This is the upper case of a slide-in drone battery, 20,000 a year. Datum: the pack's underside; y aft, z up (mm).

- Drone: channel x ±14.8; nose face at y −18.8, 18.2 high; tail at y 36. The pack slides 8.5 back, then lifts.
- The nose has two windows, x 7.4 to 11.8 each side, roof at z 1.95 and bevelled 45° upward from y −19.2 to the mouth, to hold the pack's front down.
- Two lips reach in to x ±13.85, y 29.5 to 34.5, up to z 3.4. A latch 10.4 wide rises 2.6 at the tail.
- Brick studs, 4.9 x 1.8 on an 8 pitch, continue the nose's grid: x ±4, ±12; y from −14.
- Inside: cells 25 x 40 x 14, centred on y 10.5, from z 1, free to swell by 15 %; a board 24.6 x 15.8 x 1 standing at y −13; its socket, 11 x 4.4, at z 3.6 in front.
- The base, x ±13.7, y −17.75 to 35, 4.8 high, is joined for good. Its two tabs, out to x ±14.65, y 30.3 to 34.95, 1.45 high, go under the lips and hold the pack's rear down.

The cover must be a light box, a brick surface and half of a sliding joint. Moulded ABS gives all three in one piece, and it welds to a base of the same plastic. The joint is drawn as welded, line to line: for an ultrasonic shear joint, the base's wall must be moulded 0.2 mm proud where it meets the cover, and this melts away.

It is 29.4 mm wide, 0.1 clear of the channel each side, and 18.2 high, so its 24 hollow studs stand level with the nose's. With 1 mm walls, the roof leaves 17.2 − 15 = 2.2 mm over the cells, or 16 % of their 14 mm.

Two tongues, 4 wide and 1.8 high, enter the nose's windows and keep the contacts from carrying load. Their tips are ramped and their roots rounded. Notches in the rim clear the lips, the latch and the socket. The side notches start at y = 21, so they meet the lips and stop the slide after 8.5 mm.

Inner ribs form slots for the board and end at 4.8 mm, where the base stops on them. The notches open downward and lean 3°, so the mould needs no slides.

CAD program (build123d, mm):

```python
"""Battery cover."""

import functools
import math
from build123d import *

PITCH = 8
STUD_D, STUD_BORE, STUD_H = 4.9, 3, 1.8
DRAFT = 0.6
SHUT_OFF = 3  # the lean of an opening's edges where the mould's halves shut on each other
INSIDE_R = 0.5  # inside corners between the case's walls, and the tongues' roots
REAR_Y = 36
GRID_Y = -2  # middle of the stud grid, with the nose's two rows
STUD_ROWS = [GRID_Y + (k - 3.5) * PITCH for k in range(8)]
STUD_COLUMNS = [(k - 1.5) * PITCH for k in range(4)]
RIB, SLOT_PLAY = 1.1, 0.1
BOARD_T = 1
CONTACT_Z = 3.6
HEADER_W = 11
DECK = 6.4
NOSE_H = 24.6
LATCH_W = 10.4
LATCH_RECESS_H = 3.2
LATCH_NOTCH_XS = (-LATCH_W / 2 - 0.2, LATCH_W / 2 + 0.2)  # in the battery case
PACK_HALF_W, PACK_FRONT_Y, PACK_H, PACK_WALL, PACK_REAR_R, PACK_EDGE_R = 14.7, -18.75, NOSE_H - DECK, 1, 4, 0.6
PACK_NOTCH_Y = 21
PACK_NOTCH_H = 3.5
TONGUE_XS = (7.6, 11.6)
TONGUE_L = 4.6
TONGUE_H = 1.8
RIM_CHAMFER = 0.4
BASE_H = 4.8
STOP_RIB_YS = (2, 16)
CELL_W = 25
SOCKET_H = 4.4
PACK_BOARD_Y = -13
PACK_BOARD_HALF_W = 12.3
UP = (Align.CENTER, Align.CENTER, Align.MIN)


def tan(angle):
    return math.tan(math.radians(angle))


def level(z):
    return Plane.XY.offset(z)


def span(xs, ys):
    """A rectangle between two values of each coordinate."""
    with BuildSketch() as sketch:
        with Locations(((xs[0] + xs[1]) / 2, (ys[0] + ys[1]) / 2)):
            Rectangle(abs(xs[1] - xs[0]), abs(ys[1] - ys[0]))
    return sketch.sketch


def both_sides(xs, ys):
    return [span((side * xs[0], side * xs[1]), ys) for side in (1, -1)]


def shut_off(xs, ys, zs):
    """The room of an opening that is formed from below: it has this size at its top, and widens downward."""
    height = zs[1] - zs[0]
    flare = height * tan(SHUT_OFF)
    with BuildPart() as room:
        extrude(level(zs[0]) * span((min(xs) - flare, max(xs) + flare), (min(ys) - flare, max(ys) + flare)), height, taper=SHUT_OFF)
    return room.part


@functools.cache
def stud():
    """A hollow stud on z = 0; its root reaches down into a rounded edge."""
    with BuildPart() as one:
        with BuildSketch(level(-0.7)):
            Circle(STUD_D / 2)
        extrude(amount=STUD_H + 0.7)
        fillet(one.edges().sort_by(Axis.Z)[-1], 0.2)
        Cylinder(STUD_BORE / 2, STUD_H, align=UP, mode=Mode.SUBTRACT)
    return one.part


def pack_outline(inset):
    return span((inset - PACK_HALF_W, PACK_HALF_W - inset), (PACK_FRONT_Y + inset, REAR_Y - inset))


@functools.cache
def pack_form(inset):
    with BuildPart() as form:
        extrude(pack_outline(inset), PACK_H - inset, taper=DRAFT)
        fillet(form.faces().sort_by(Axis.Z)[-1].edges().sort_by(Axis.Y)[-1], PACK_REAR_R - inset)
        corners = form.edges().filter_by(lambda e: e.center().Z > 1 and (abs(e.center().X) > 1 or e.center().Y < 0))
        fillet(corners, INSIDE_R if inset else PACK_EDGE_R)
    return form.part


@functools.cache
def cover_notches():
    """Notches in the cover's rim: for the shell's lips, the latch and the socket."""
    with BuildPart() as notches:
        add(shut_off((PACK_HALF_W - 2 * PACK_WALL + 0.1, PACK_HALF_W + 1), (PACK_NOTCH_Y, REAR_Y + 1), (0, PACK_NOTCH_H)))
        mirror(about=Plane.YZ)
        add(shut_off(LATCH_NOTCH_XS, (REAR_Y - 2 * PACK_WALL, REAR_Y + 1), (0, LATCH_RECESS_H)))
        add(shut_off((-HEADER_W / 2 - 0.1, HEADER_W / 2 + 0.1), (PACK_FRONT_Y - 1, PACK_FRONT_Y + 2 * PACK_WALL), (0, CONTACT_Z + SOCKET_H / 2 + 0.1)))
    return notches.part


with BuildPart() as cover:
    add(pack_form(0))
    with Locations([(x, y, PACK_H) for x in STUD_COLUMNS for y in STUD_ROWS[2:]]):
        add(stud())
    add(pack_form(PACK_WALL), mode=Mode.SUBTRACT)
    wall = PACK_HALF_W - PACK_WALL / 2
    with BuildSketch(level(PACK_H - PACK_WALL)):  # slots for the board, and ribs that the base stops on
        for way in (1, -1):
            add(both_sides((PACK_BOARD_HALF_W - 1.1, wall), (PACK_BOARD_Y + way * (BOARD_T / 2 + SLOT_PLAY), PACK_BOARD_Y + way * (BOARD_T / 2 + RIB + 0.2))))
        for y in STOP_RIB_YS:
            add(both_sides((CELL_W / 2 + 0.5, wall), (y - RIB / 2 - 0.1, y + RIB / 2 + 0.1)))
    extrude(amount=BASE_H + PACK_WALL - PACK_H, taper=DRAFT)
    with BuildSketch(Plane.XZ):  # lead-in along the rim
        with Locations([(side * PACK_HALF_W, 0) for side in (1, -1)]):
            RegularPolygon(RIM_CHAMFER, 4)
    extrude(amount=REAR_Y, both=True, mode=Mode.SUBTRACT)
    with BuildPart():  # tongues, with ramps on their tips
        with BuildSketch():
            add(both_sides(TONGUE_XS, (PACK_FRONT_Y - TONGUE_L, PACK_FRONT_Y + PACK_WALL / 2)))
        tongues = extrude(amount=TONGUE_H)
        chamfer([e for e in tongues.edges().group_by(Axis.Y)[0] if e.center().Z > 0.1], 0.9)
    roots = cover.edges().filter_by(Axis.X).filter_by_position(Axis.Z, TONGUE_H - 0.1, TONGUE_H + 0.1).filter_by_position(Axis.Y, PACK_FRONT_Y - 0.1, PACK_FRONT_Y + 0.1)
    fillet(roots, INSIDE_R)
    add(cover_notches(), mode=Mode.SUBTRACT)

result = cover.part
```
